Closing the tail of a small quadcopter, this part holds the battery connector and the antenna. x is aft from the craft's centre, z up from the top of its frame plate.

- Plate: 2 mm thick, with a slot 2 x 7 mm at x 37.1 to 39.1.
- Shell: comes down from above and ends at x 39.5, 22 mm wide. Inside its end stand two lips, x 38.5 to 39.5, 18 mm apart and 10.4 mm high. Its roof falls aft, to z 12.5 at the ridge and 11.5 at the sides, and is notched 4.8 mm wide on the centreline from x 36.9 to its end, to clear the antenna's support.
- XT30 connector: 10.2 x 5.2 mm, front end at x 39.4, centre at z 3.9. Two sleeved leads, 5 mm apart, run forward from it.
- Antenna: stem 2.4 mm across, from x 41.5, z 13, rising 19° aft. Its 1.1 mm lead runs forward into the shell and ends in a U.FL plug, which goes in from behind with it. It should bend in a crash, not break.
- Plugging pushes forward; unplugging pulls aft with 20 N.
- Warm air from the boards must get out here.
- Storage at 60 °C; 150 a year.

The 20 N pull is the hard case, and it passes through two grips. The connector's seat is 0.35 mm undersize on each side over 3.4 mm, with a 0.5 mm flared mouth. I estimate that it holds over 30 N; this must be tested, also after heat, since TPU relaxes. A shoulder in front takes the push of plugging in.

The mount itself is locked by shape. A flange 19.6 mm wide sits ahead of the shell's lips and overlaps each by 0.8 mm. The neck between them is squeezed 0.15 mm a side, and a 7.3 mm tenon presses into the 7 mm slot.

The antenna stands in a tube 11 mm long and 4.4 mm across, bored 2.1 mm to grip its stem and bend with it. The U.FL plug, about 3 mm wide, must pass this bore first and stretches it by some 40%. TPU bears that, but a hard pull on the lead could tear it out of the plug, so threading must be tried on the first mouldings. Two upright vents, 7 x 1.8 mm, let air out beside the connector.

It is moulded in one piece, in a tool parted on the plane of symmetry. A slide forms seat and vents, and the sloping bore is drilled afterwards.

CAD program (build123d, mm):

```python
"""Rear mount. Here z = 0 lies 20 mm below the top of the frame plate, which is at DECK."""

import math
from build123d import *

PLATE_Z, PLATE_T = 18, 2
DECK = PLATE_Z + PLATE_T
TENON = (2, 7)  # slot in the plate for the rear mount's tenon
HALF, WALL, PLAY = 11, 1.0, 0.2
TAIL = 39.5
HOOD_PEAK = (-27.6, 42.8)
ROOF_APEX, ROOF_SLOPE = (18.4, 35.8), 4.8
SHOULDER_FRONT, SHOULDER_KNEE, SHOULDER_TAIL = -6, (24, 33.9), 31.5
LIP = 1.0
GRIP = 0.15  # how far each seat is squeezed, on each side
PLUG_GRIP, PLUG_LEAD = 0.35, 0.5  # the XT30's short seat is squeezed further, to hold it while the pack is unplugged; its lead-in
MOUNT_GAP, MOUNT_FRONT, MOUNT_END, MOUNT_SPIGOT_TOP = 0.2, 37.1, 43.3, 30.4
MOUNT_CHAMFER = (1.6, 2.4)  # along x, down
MOUNT_VENT, MOUNT_VENT_AT = (7, 1.8), (7.2, 25.2)
XT30 = (10.2, 5.2)
XT30_PITCH = 5
XT30_Z = 23.9
XT30_FROM = 39.4
XT30_TO = 54.4
ANTENNA_AT, ANTENNA_RISE = (41.5, 33), 19
ANTENNA_TUBE_D, ANTENNA_TUBE_L, ANTENNA_STEM_D = 4.4, 11, 2.4
UP = (Align.CENTER, Align.CENTER, Align.MIN)


def sin(degrees):
    return math.sin(math.radians(degrees))


def cos(degrees):
    return math.cos(math.radians(degrees))


def tan(degrees):
    return math.tan(math.radians(degrees))


def roof_z(x):
    return ROOF_APEX[1] - (ROOF_APEX[0] - x) * tan(ROOF_SLOPE)


def both_sides(half):
    """A closed outline from its right half."""
    return [*half, *[(-a, b) for a, b in reversed(half) if a]]


def facet(*corners):
    """The plane through three corners, looking up."""
    a, b, c = map(Vector, corners)
    normal = (b - a).cross(c - a)
    return Plane(a, z_dir=normal if normal.Z > 0 else -normal)


ANTENNA = Plane((ANTENNA_AT[0], 0, ANTENNA_AT[1]), x_dir=(0, 1, 0), z_dir=(cos(ANTENNA_RISE), 0, sin(ANTENNA_RISE)))


def roof_facets():
    """The deck that rises to the apex, and the shoulder and tail facets on each side of it."""
    apex = (ROOF_APEX[0], 0, ROOF_APEX[1])
    front, knee, tail = (SHOULDER_FRONT, roof_z(SHOULDER_FRONT)), SHOULDER_KNEE, (TAIL, SHOULDER_TAIL)
    deck = facet(apex, (front[0], HALF, front[1]), (front[0], -HALF, front[1]))
    return [deck, *[facet(apex, (a[0], y, a[1]), (b[0], y, b[1])) for a, b in ((front, knee), (knee, tail)) for y in (HALF, -HALF)]]


def xt30_section(grow=0.0):
    """The XT30's outline, keyed by two chamfered corners."""
    with BuildSketch() as section:
        Rectangle(XT30[0] + 2 * grow, XT30[1] + 2 * grow)
        chamfer(section.vertices().group_by(Axis.X)[-1], 1.4)
        fillet(section.vertices(), 0.5)
    return section.sketch


def mount_openings():
    """Along x through the rear mount: the plug's seat with a shoulder in front and a lead-in behind, the way for its sleeved leads, and two vents."""
    with BuildPart() as openings:
        with BuildSketch(Plane.YZ.offset(XT30_FROM)):
            with Locations((0, XT30_Z)):
                add(xt30_section(-PLUG_GRIP))
        extrude(amount=XT30_TO - XT30_FROM)
        for x, grow in ((MOUNT_END - PLUG_LEAD, -PLUG_GRIP), (MOUNT_END, PLUG_LEAD - PLUG_GRIP)):
            with BuildSketch(Plane.YZ.offset(x)):
                with Locations((0, XT30_Z)):
                    add(xt30_section(grow))
        loft(ruled=True)
        with BuildSketch(Plane.YZ.offset(MOUNT_FRONT)):
            with Locations((0, XT30_Z)):
                SlotOverall(XT30_PITCH + 3.4, 3.4)
            with Locations(*[(side * MOUNT_VENT_AT[0], MOUNT_VENT_AT[1]) for side in (1, -1)]):
                SlotOverall(*MOUNT_VENT, rotation=90)
        extrude(amount=XT30_TO - MOUNT_FRONT)
    return openings.part


def mount_blank():
    """The rear mount before its antenna's tube is bored."""
    front, flange, neck, openings = TAIL + MOUNT_GAP, TAIL - LIP + GRIP, HALF - WALL - LIP + GRIP, mount_openings()
    with BuildPart() as mount:
        with Locations((front, 0, DECK)):
            Box(MOUNT_END - front, 2 * HALF, HOOD_PEAK[1], align=(Align.MIN, Align.CENTER, Align.MIN))
        for plane in roof_facets()[-2:]:
            split(bisect_by=plane.offset(0.3), keep=Keep.BOTTOM)
        brow = (MOUNT_END - MOUNT_CHAMFER[0], 0, SHOULDER_TAIL + 1)
        split(bisect_by=Plane(brow, z_dir=(MOUNT_CHAMFER[1], 0, MOUNT_CHAMFER[0])), keep=Keep.BOTTOM)
        chamfer([e for e in mount.edges().filter_by(Axis.Z) if e.center().X > front + 1], 0.8)
        for start, end, half in ((MOUNT_FRONT, flange, HALF - WALL - PLAY), (flange, front, neck)):  # the tail's lips come down behind the flange and squeeze the neck
            with BuildSketch(Plane.YZ.offset(start)):
                Polygon(*both_sides([(half, DECK), (half, MOUNT_SPIGOT_TOP - 1), (neck - 0.5, MOUNT_SPIGOT_TOP)]), align=None)
            extrude(amount=end - start, dir=(1, 0, 0))
        with Locations((MOUNT_FRONT, 0, DECK)):  # tenon into the plate
            Box(TENON[0], TENON[1] + 2 * GRIP, PLATE_T, align=(Align.MIN, Align.CENTER, Align.MAX))
        chamfer(mount.edges().group_by(Axis.Z)[0], 0.4)
        with BuildSketch(Plane.XZ):  # pedestal under the antenna's tube
            top = [(x, ANTENNA_AT[1] + (x - ANTENNA_AT[0]) * tan(ANTENNA_RISE) - 2 * PLAY) for x in (MOUNT_END, MOUNT_FRONT)]
            Polygon((MOUNT_FRONT, XT30_Z), (MOUNT_END, XT30_Z), *top, align=None)
        extrude(amount=ANTENNA_TUBE_D / 2 - 0.1, both=True)
        with Locations(ANTENNA.offset(-0.9)):
            Cylinder(ANTENNA_TUBE_D / 2, ANTENNA_TUBE_L + 0.9, align=UP)
        add(openings, mode=Mode.SUBTRACT)
    return mount.part


blank = mount_blank()
with BuildPart() as mount:
    add(blank)
    with Locations(ANTENNA.offset(ANTENNA_TUBE_L)):  # the tube stretches over the U.FL plug, grips the stem and bends with it
        Hole(ANTENNA_STEM_D / 2 - GRIP)

result = mount.part
```
